A spring-applied brake has a magnet body, then an armature, a friction disc and a fixed plate. Three spacers hold the plate off the body, and their length decides how far the armature can lift: 0.15 to 0.2 mm.

Datum is the body's pole face. The armature is 3.9 mm thick and the disc 3.5 mm. The spacers stand on a 34 mm radius, over sockets 5 mm wide and 3.5 mm deep, each with an M3 thread at its bottom. An M3 screw runs through plate and spacer into it.

The disc reaches out to radius 30 mm and the body to 38 mm. The armature slides along the spacers and leans on them with its torque, 3 N m in all, or 90 N if one spacer takes everything. The plate takes as much again from the disc's other face, and the screws' clamping passes it to the spacers' tops. Dry, some lining dust. Make 30,000 a year.

Length is what matters here: 0.15 + 3.9 + 3.5 = 7.55 mm from shoulder to top. I turn the spacer from free-cutting steel and face it to length from that shoulder, matching it to the disc's measured thickness.

The body is 7 mm across. That leaves 0.5 mm to the friction disc and gives the armature a smooth round guide.

Side load shouldn't reach the screw, so a 4.94 mm foot, 3 mm long, stands in the 5 mm socket. It is 0.5 mm shorter than the socket is deep, so it never touches bottom. A relief groove right against the shoulder, 0.5 mm wide and 0.2 mm deep, lets the shoulder seat on the pole face. The foot has only 0.03 mm a side in a sharp-edged socket, and a turning tool leaves a radius of 0.1 to 0.2 mm in the corner. On a plain foot that radius would ride on the socket's edge and add 0.03 to 0.1 mm to the armature's gap; here it stays within the groove's depth. The groove leaves 0.67 mm of wall round the bore. The 3.2 mm bore clears an M3 screw, and 0.3 mm chamfers on both ends ease assembly.

The part in build123d (millimetres):

```python
"""Brake spacer. Its foot stands in the brake's body, and its shoulder on the poles' face."""

from build123d import *

LEAD_IN = 0.3
BRAKE_GAP = 0.15
ARMATURE_T = 3.9
LINING_T = 3.5
BRAKE_SPACER_D, BRAKE_SPACER_L = 7, BRAKE_GAP + ARMATURE_T + LINING_T
BRAKE_SPACER_BORE = 3.2
SPACER_FOOT_D = 4.94
SPACER_FOOT_L = 3
SPACER_RELIEF_W, SPACER_RELIEF_DEPTH = 0.5, 0.2
MIN_Z = (Align.CENTER, Align.CENTER, Align.MIN)

with BuildPart() as spacer:
    Cylinder(BRAKE_SPACER_D / 2, BRAKE_SPACER_L, align=MIN_Z)
    Cylinder(SPACER_FOOT_D / 2, 2 * SPACER_FOOT_L)
    ends = spacer.edges().group_by(Axis.Z)
    chamfer(ends[0] + ends[-1], LEAD_IN)
    with BuildSketch():  # keeps the tool's radius off the socket's edge, so that the shoulder seats
        Circle(BRAKE_SPACER_D / 2)
        Circle(SPACER_FOOT_D / 2 - SPACER_RELIEF_DEPTH, mode=Mode.SUBTRACT)
    extrude(amount=-SPACER_RELIEF_W, mode=Mode.SUBTRACT)
    Hole(BRAKE_SPACER_BORE / 2)

result = spacer.part
```
